- Backs an M8 setting screw that pushes a gearbox sideways, to set how deep its pinion meshes with a rack. 150 a year.
- Datum: pinion axis, and the top of the carriage plate.
- The gearbox's flat side is 57.5 mm from the axis, and flat up to 19 mm above the plate. The gearbox shifts 2 mm either way.
- The block stands on the 21 mm steel plate, on the side away from the rack, with at least 10 mm between it and the gearbox.
- Load: the teeth push the pinion away from the rack with up to 1.4 kN, along the screw.
- Indoors, dust and splashes; set at assembly and after a rack is changed.

The screw must meet the gearbox where its side is flat, below 19 mm. A block of 25 mm square bar puts the thread at 12.5 mm, so the M8 screw touches between 8.5 and 16.5 mm.

It stands with its middle 84 mm from the pinion axis, which leaves 14 mm to the gearbox. The M8 thread runs through the full 25 mm.

Two M8 screws, 40 mm apart, hold the block down, one on each side of the setting screw. At about 16 kN each and a friction of 0.15 they resist 4.8 kN of sliding, against 1.4 kN. The length of 64 mm leaves 12 mm of steel beyond each hole's middle.

S235 is strong enough, and the block needs only sawing, drilling and tapping.

CAD program (CadQuery, mm):

```python
"""Push block. Its origin is the middle of its underside, on top of the carriage plate and 84 mm from the pinion axis; +X points away from the gearbox."""

import cadquery as cq

CLEAR = {3: 3.4, 4: 4.5, 5: 5.5, 6: 6.6, 8: 9, 10: 11, 12: 13.5, 16: 18}

PUSH_W = 25
PUSH_L = 64
PUSH_POINTS = [(0, -20), (0, 20)]
PUSH_HOLES = CLEAR[8]
PUSH_THREAD = 8

result = (
    cq.Workplane("XY")
    .box(PUSH_W, PUSH_L, PUSH_W, centered=(True, True, False))
    .faces(">Z")
    .workplane(centerOption="CenterOfBoundBox")
    .pushPoints(PUSH_POINTS)
    .hole(PUSH_HOLES)
    .faces(">X")
    .workplane(centerOption="CenterOfBoundBox")
    .hole(PUSH_THREAD)
)
```
